- Holds the output bearings of a robot's swing drive and closes its gear room, which has to be greased in service without bursting the seals.
- Datum: swing axis and front face, z to the rear, y up; angles run from x toward y.
- Bearing pair, 72 mm outside, 24 wide, from z = 0.5 to 24.5. A ring with a shim clamps it from the front, with three M5 screws on 43 mm radius at 60, 180 and 300 degrees.
- A stop bracket in front of that ring: M5 screws at ±42 degrees and 8 mm pins at ±22 degrees, same radius; the pins reach 16 mm in.
- Turning inside: 57 mm diameter to z = 44, then 78 mm to z = 60.
- Ring gear block, 108 mm square, at z = 58: a 100 mm recess 3 mm deep that must be centred closely, four M6 bolts at (±44, ±44) put in from the front, a 5 mm dowel at (44, 32).
- Loads: 80 N m of tilt, 30 N m of torque; 1.5 kN at the stop.
- 200 a year.

Bearing seat and gear pilot must share one axis, so I want both in one piece, milled from a 6061-T6 block. The second set-up is zeroed in a bore that was cut with the bearing seat.

The rear is a 108 mm square flange, 12 mm thick, to match the gear block. In front of it the body is round, 104 mm, which leaves the M6 heads in the corners 5 mm of room. A pilot of 99.98 mm, 2.5 long, centres the ring gear.

Inside, the 72 mm seat ends on a shoulder with a 66 mm bore. The bearings are pushed against it, so a pair that is slightly wide or narrow changes only the shim and never moves the gears. Further back the bore opens to 86 mm, 4 mm clear of the turning flange.

The pins' holes leave 3 mm of wall to the bearing seat. That is too thin for a press fit: 7.98 mm holes would squeeze the 8 mm m6 pins by about 0.03 mm, which would bulge the seat by about 0.01 mm and could pinch the bearings. So the holes are 8.02 mm, which the pins slip into with 0.005 to 0.014 mm of play, and retaining compound holds them. Two M6 holes go through the flange into the gear room: on top for a grease nipple, at the side for a relief vent.

CAD program (FreeCAD, mm):

```python
"""Bearing housing."""

import math

import FreeCAD as App
import Part
from FreeCAD import Vector

PITCH = {2: 0.4, 2.5: 0.45, 3: 0.5, 4: 0.7, 5: 0.8, 6: 1, 8: 1.25, 9.73: 0.907, 10: 1.5, 12: 1}  # 9.73 is G1/8, 12 is M12 x 1
CLEARANCE = {2: 2.4, 2.5: 2.9, 3: 3.4, 4: 4.5, 5: 5.5, 6: 6.6, 8: 9}
LEAD_IN = 0.5
CLOSE = 0.02
DOWEL_PLAY = 0.02  # over size, of a hole that an m6 dowel slips into
SHIM = 0.5
RUN_OUT = 2  # of a blind tapped hole, in pitches
UP = Vector(0, 0, 1)  # UP and DOWN run along the axis, to the rear and to the front; the part's top is +y
DOWN = Vector(0, 0, -1)
FRONT = Vector(-1, 0, 0)  # a way across the part; its front face is z = 0
NEAR = Vector(0, -1, 0)


def polar(r, angle, z=0):
    return Vector(r * math.cos(math.radians(angle)), r * math.sin(math.radians(angle)), z)


def circle_of(count, r, z, start=0):
    return [polar(r, start + k * 360 / count, z) for k in range(count)]


def corners(dx, dy, z):
    return [Vector(i * dx, j * dy, z) for i, j in ((1, 1), (-1, 1), (-1, -1), (1, -1))]


SQUARE, SQUARE_R, BOLT_AT, DOWEL_AT, GEAR_PILOT, GEAR_PILOT_L = 108, 10, 44, (44, 32), 100, 2.5
DOWEL_D = 5
MAIN_BEARING = (50, 72, 12)
HOUSING_NOSE = 104
HOUSING_NOSE_L = 46
HOUSING_L = 58
HOUSING_ROOM = 42
RETAINER_T, RETAINER_BORE, RETAINER_SCREW_R = 5, 66, 43
HOUSING_BORE = [
    (MAIN_BEARING[1], 0, 2 * MAIN_BEARING[2] + SHIM),
    (RETAINER_BORE, 2 * MAIN_BEARING[2] + SHIM, HOUSING_ROOM),
    (86, HOUSING_ROOM, HOUSING_L + GEAR_PILOT_L),
]
HOLDER_T = 9
STOP_PIN = 8
STOP_PIN_L = 30
HOLDER_PINS = [polar(RETAINER_SCREW_R, k * 22) for k in (-1, 1)]
HOLDER_SCREWS = [polar(RETAINER_SCREW_R, k * 42) for k in (-1, 1)]
RETAINER_AT = circle_of(3, RETAINER_SCREW_R, 0, 60)

# Holes: kind, size, at, way, depth, through
HOUSING_TAPS = ("tap", 5, RETAINER_AT + HOLDER_SCREWS, UP, 13, False)
HOUSING_PINS = ("ream", STOP_PIN + DOWEL_PLAY, HOLDER_PINS, UP, STOP_PIN_L - HOLDER_T - RETAINER_T + 1, False)  # the pins are bonded in: a press fit would bulge the bearing seat
GREASE_Z = (HOUSING_NOSE_L + HOUSING_L) / 2  # into the gear room: a nipple on top (+y), a relief vent at the side (+x)
HOUSING_GREASE = [
    ("tap", 6, [at], way, (SQUARE - HOUSING_BORE[2][0]) / 2 + 0.5, True)
    for at, way in ((Vector(0, SQUARE / 2, GREASE_Z), NEAR), (Vector(SQUARE / 2, 0, GREASE_Z), FRONT))
]
HOUSING_BOLTS = ("clear", 6, corners(BOLT_AT, BOLT_AT, HOUSING_NOSE_L), UP, HOUSING_L - HOUSING_NOSE_L, True)
HOUSING_DOWEL = ("drill", DOWEL_D + 0.1, [Vector(*DOWEL_AT, HOUSING_L)], DOWN, 8, False)


def drill(shape, *tables):
    for kind, size, at, way, depth, through in tables:
        d = CLEARANCE[size] if kind == "clear" else size
        for p in at:
            shape = shape.cut(Part.makeCylinder(d / 2, depth, p, way))
            if kind == "tap" and not through:
                shape = shape.cut(Part.makeCylinder((size - PITCH[size]) / 2, depth + RUN_OUT * PITCH[size], p, way))
    return shape


def contour(steps, edge=LEAD_IN):
    """Radius and height along bored steps, with a chamfer on each corner that stands out."""
    points = []
    for k, (d, z0, z1) in enumerate(steps):
        r = d / 2
        if k == 0 or d < steps[k - 1][0]:
            points += [(r + edge, z0), (r, z0 + edge)]
        else:
            points.append((r, z0))
        if k == len(steps) - 1 or d < steps[k + 1][0]:
            points += [(r, z1 - edge), (r + edge, z1)]
        else:
            points.append((r, z1))
    return points


def turned(points):
    """A solid of revolution about z, from radii and heights."""
    section = [Vector(r, 0, z) for r, z in points]
    face = Part.Face(Part.makePolygon(section + section[:1]))
    return face.revolve(Vector(0, 0, 0), Vector(0, 0, 1), 360)


def bore(steps):
    return turned([(0, steps[0][1])] + contour(steps) + [(0, steps[-1][2])])


def spigot(d, root, tip):
    """A round pilot on a face, with a lead-in at its tip."""
    lead = math.copysign(LEAD_IN, tip - root)
    return turned([(0, root), (d / 2, root), (d / 2, tip - lead), (d / 2 - LEAD_IN, tip), (0, tip)])


def square_plate(size, corner, z0, z1):
    plate = Part.makeBox(size, size, z1 - z0, Vector(-size / 2, -size / 2, z0))
    return plate.makeFillet(corner, [e for e in plate.Edges if e.BoundBox.ZLength > 1])


housing = square_plate(SQUARE, SQUARE_R, HOUSING_NOSE_L, HOUSING_L)
housing = housing.fuse(spigot(HOUSING_NOSE, HOUSING_NOSE_L, 0))
housing = housing.fuse(spigot(GEAR_PILOT - CLOSE, HOUSING_L, HOUSING_L + GEAR_PILOT_L)).removeSplitter()
housing = housing.cut(bore(HOUSING_BORE))
housing = drill(housing, HOUSING_TAPS, HOUSING_PINS, HOUSING_BOLTS, HOUSING_DOWEL, *HOUSING_GREASE)

result = housing
Part.show(result)
```
